A waiter robot carries plates and glasses on this tray, 5 kg in all. 300 are needed a year, and rental use means that they are swapped now and then.

Datum: the middle of the tray's underside; x across, y toward the robot's body.
- It rests on two steel strips, each 400 x 24, at y 129 and y -47. M4 screws pass through tray and strip at x ±188.
- Steel plates stand at each side, 453 apart.
- The body's curved front lies at y 169 at rim height, and can come 8 nearer through sag, swelling and scatter.
- The clear flat floor must be at least 330 x 230.
- Spills should stay on the tray. It is wiped many times a day, and guests touch its edge.

The tray is one shallow open dish, so it is thermoformed from ABS and trimmed by a router. The sheet comes out 2.8 thick.

The neighbours set the plan. At 450 wide it fits between the side plates with 1.5 each side. At 320 deep its rear rim reaches y 160, so it still clears the body after that has come 8 nearer.

The sides rise to 22 and lean outward by 12, which helps the sheet off the tool and leaves no tight corner to wipe. About 368 of flat width remains between the screw heads. The rim ends in a lip whose edge is rolled down at 45 degrees. That stiffens it, but doesn't hide the cut edge: the router trims the sloping sheet upright, so the cut, 4 high, faces outward where guests touch it. Its lower corner leaves the router as a sharp 45 degrees, which could scratch a hand, so it is scraped and sanded to a radius of 1 all round. That takes 1 / tan 22.5 = 2.4 of the cut's height; the rest stays upright, so the plan stays 450 x 320. The upper corner is a blunt 135 degrees and is only deburred.

The front overhangs its strip by about 100. Even with all 5 kg at the floor's front edge, 76 ahead of the strip, the flat sheet alone would bend with 49 x 76 / 530 = 7 MPa, which ABS bears well for the length of a run. Round screw holes of 4.5 fix the tray. They pierce the wetted floor with 0.25 of play round each screw, through which spills would seep. So each screw is fitted with a ring of food-safe silicone under its head, which is left a day to cure and is laid anew whenever the tray is swapped.

The part in build123d (millimetres):

```python
"""Lower tray."""

import math
from build123d import *

TRAY_W, TRAY_D, TRAY_H, TRAY_T, TRAY_CORNER, TRAY_LIP, TRAY_SLOPE = 450, 320, 22, 2.8, 46, 8, 12
TRAY_ROLL, TRAY_FALL = 4.5, 8  # the lip's outer edge is rolled down at 45 degrees; how far the sheet falls there before it is trimmed
TRAY_EDGE = 1  # radius of the trimmed edge's lower corner, which leaves the router as a sharp 45 degrees
LOWER_Y = -310
TRAY_SCREW_X = 188
LOWER_SCREWS = [(TRAY_SCREW_X, -181), (TRAY_SCREW_X, -357)]
SIDES = (1, -1)  # left, right


def rounded(width, height, radius):
    with BuildSketch() as sketch:
        RectangleRounded(width, height, radius)
    return sketch.sketch


def tray_body(sunk=0):
    """The room above a tray's underside, or above the face that lies sunk further in, up to a flat top over the rim."""
    lean = math.atan2(TRAY_SLOPE, TRAY_H - TRAY_T)
    margin = TRAY_LIP + TRAY_SLOPE + sunk * math.tan(math.pi / 4 - lean / 2)
    rim, ridge = sunk + TRAY_H - TRAY_T, TRAY_ROLL - sunk * math.tan(math.pi / 8)
    with BuildPart() as body:
        with BuildSketch(Plane.XY.offset(rim - TRAY_FALL)):
            RectangleRounded(TRAY_W + 80, TRAY_D + 80, TRAY_CORNER)
        extrude(amount=TRAY_FALL + 10)
        for sections, mode in ((((rim - TRAY_FALL, ridge - TRAY_FALL), (rim, ridge)), Mode.SUBTRACT), (((sunk, margin), (rim, margin - TRAY_SLOPE)), Mode.ADD)):
            for z, more in sections:
                with BuildSketch(Plane.XY.offset(z)):
                    RectangleRounded(TRAY_W - 2 * more, TRAY_D - 2 * more, TRAY_CORNER - more)
            loft(ruled=True, mode=mode)
        for z, radius in ((sunk, 8 - sunk), (rim, 3 + sunk), (rim - TRAY_FALL, 6 - sunk)):
            fillet([e for e in body.edges() if abs(e.center().Z - z) < 0.01 and e.bounding_box().size.Z < 0.01
                    and abs(e.center().X) < TRAY_W / 2 + TRAY_FALL and abs(e.center().Y) < TRAY_D / 2 + TRAY_FALL], radius)
    return body.part


screws = LOWER_SCREWS
middle = LOWER_Y

with BuildPart() as piece:
    extrude(rounded(TRAY_W, TRAY_D, TRAY_CORNER), amount=TRAY_H + 1)
    add(tray_body(), mode=Mode.INTERSECT)
    corner_z = TRAY_H - TRAY_T - TRAY_ROLL  # where the trim meets the rolled lip's underside
    fillet([e for e in piece.edges() if abs(e.center().Z - corner_z) < 0.1], TRAY_EDGE)
    add(tray_body(TRAY_T), mode=Mode.SUBTRACT)
    with Locations(*[(s * x, y - middle, TRAY_H) for x, y in screws for s in SIDES]):
        Hole(2.25)  # it pierces the wetted floor, so the screw's head is bedded in silicone

result = piece.part
```
